Each end of a dry underwater housing is closed by a flat cap or a dome ring, and this piece joins that to the tube, tight at 2.0 MPa. The tube is 107 mm inside and 114 outside, with a mouth 108.4 wide for its first 6.7 mm and three holes for M3 locking screws 4.5 mm from its end, at 90°, 210° and 330°; the cap brings six M3 screws on a 115 mm circle, the first at 90°, and a flat sealing face. On the inner end a heat sink giving off about 60 W bolts on at one end of the housing, with four M4 at ±45.5 and ±13 mm from the axis, leads pass within an 86 mm circle, the frame leaves 130 mm outside, and 300 are needed a year.

Heat has to reach the sea through this ring, so it is aluminium, turned from thick-walled tube and hard anodised.

A plug 24 mm long enters the tube, 108.3 mm across in the wide mouth and 106.9 beyond. It has two grooves 2.4 mm deep in from the bore, which squeeze 3 mm O-rings by 20%. A third groove, in the outer face, takes a 2.5 mm ring under the cap.

The lip is 122 mm across and 8 mm thick and takes the cap's screws. Pressure drives it onto the tube's end with 2.0 × π × 53.5² = 18 kN, about 19 MPa on the end face.

The opening is 87 mm, which passes the leads and leaves about 10 mm of wall. That wall lets the locking threads end blind, and leaves the M4 holes 1.8 mm from both the opening and the groove's floor. Both ends of the housing use the same piece. Two notches under the lip let a lever draw a tight plug out.

CAD program (CadQuery, mm):

```python
"""Upper flange."""

import math
import cadquery as cq

LEAD_IN = 0.5
UPPER_BORE = 107
UPPER_LIP = 122
UPPER_PCD = 115
LIP, PLUG_L, PLUG_WALL, PLUG_PLAY, PLUG_LEAD = 8, 24, 10, 0.1, (2, 0.7)
PRY_ANGLES, PRY_D, PRY_W, PRY_LAND = (0, 180), 20, 2, 0.5  # notches under each lip, to lever the plug out
CORD, GROOVE_W, GROOVE_DEPTH, GROOVES_AT = 3, 4, 2.4, (10, 16.5)
FACE_GROOVE_W = 3.4
FACE_GROOVE_DEPTH = 2
UPPER_FACE_R = 48.25
LOCK_AT = 4.5
LOCK_TAP = 6.5
UPPER_LOCKS = (90, 210, 330)
PILOT_L = 6.4
CAP_SCREWS = 6
SHOE_HOLES = (91, 26)
SHOE_TAP = 9.5


def polar(radius, degrees):
    return radius * math.cos(math.radians(degrees)), radius * math.sin(math.radians(degrees))


def radial(radius, degrees, z):
    """A workplane on a cylinder about z, whose own z points outward."""
    return cq.Workplane(cq.Plane(origin=(*polar(radius, degrees), z), xDir=(0, 0, 1), normal=(*polar(1, degrees), 0)))


def pry_notches(bore):
    """The centres of the notches' arcs."""
    return [polar(bore / 2 + PLUG_LEAD[1] + PRY_LAND + PRY_D / 2, angle) for angle in PRY_ANGLES]


def plug_flange(bore, lip, pcd, face_r, locks):
    """z = 0 at the face that takes the cap."""
    plug, way, end = (bore - PLUG_PLAY) / 2, bore / 2 - PLUG_WALL, -LIP - PLUG_L
    long, deep = PLUG_LEAD
    wall = [(way, 0), (lip / 2 - LEAD_IN, 0), (lip / 2, -LEAD_IN), (lip / 2, -LIP), (plug + deep, -LIP), (plug + deep, -LIP - PILOT_L),
            (plug, -LIP - PILOT_L - long), (plug, end + long), (plug - deep, end), (way, end)]
    flange = cq.Workplane("XZ").polyline(wall).close().revolve(360, (0, 0, 0), (0, 1, 0))

    cord_grooves = (
        cq.Workplane("XZ")
        .pushPoints([(bore / 2 - GROOVE_DEPTH, -LIP - at - GROOVE_W) for at in GROOVES_AT])
        .rect(CORD, GROOVE_W, centered=False)
        .revolve(360, (0, 0, 0), (0, 1, 0))
    )
    face_groove = (
        cq.Workplane("XY")
        .circle(face_r + FACE_GROOVE_W / 2)
        .circle(face_r - FACE_GROOVE_W / 2)
        .extrude(-FACE_GROOVE_DEPTH)
    )
    flange = flange.cut(cord_grooves).cut(face_groove)

    flange = (
        flange.copyWorkplane(cq.Workplane("XY"))
        .polarArray(pcd / 2, 90, 360, CAP_SCREWS)
        .hole(3)  # M3
    )
    notches = cq.Workplane("XY", origin=(0, 0, -LIP)).pushPoints(pry_notches(bore)).circle(PRY_D / 2).extrude(PRY_W)
    flange = flange.cut(notches)
    for a in locks:  # M3
        flange = flange.cut(radial(plug + deep, a, -LIP - LOCK_AT).circle(1.5).extrude(-LOCK_TAP))
    return flange


flange = plug_flange(UPPER_BORE, UPPER_LIP, UPPER_PCD, UPPER_FACE_R, UPPER_LOCKS)
shoe_holes = (  # M4, for the heat sink
    cq.Workplane("XY", origin=(0, 0, -LIP - PLUG_L))
    .rect(*SHOE_HOLES, forConstruction=True)
    .vertices()
    .circle(2)
    .extrude(SHOE_TAP)
)

result = flange.cut(shoe_holes)
```
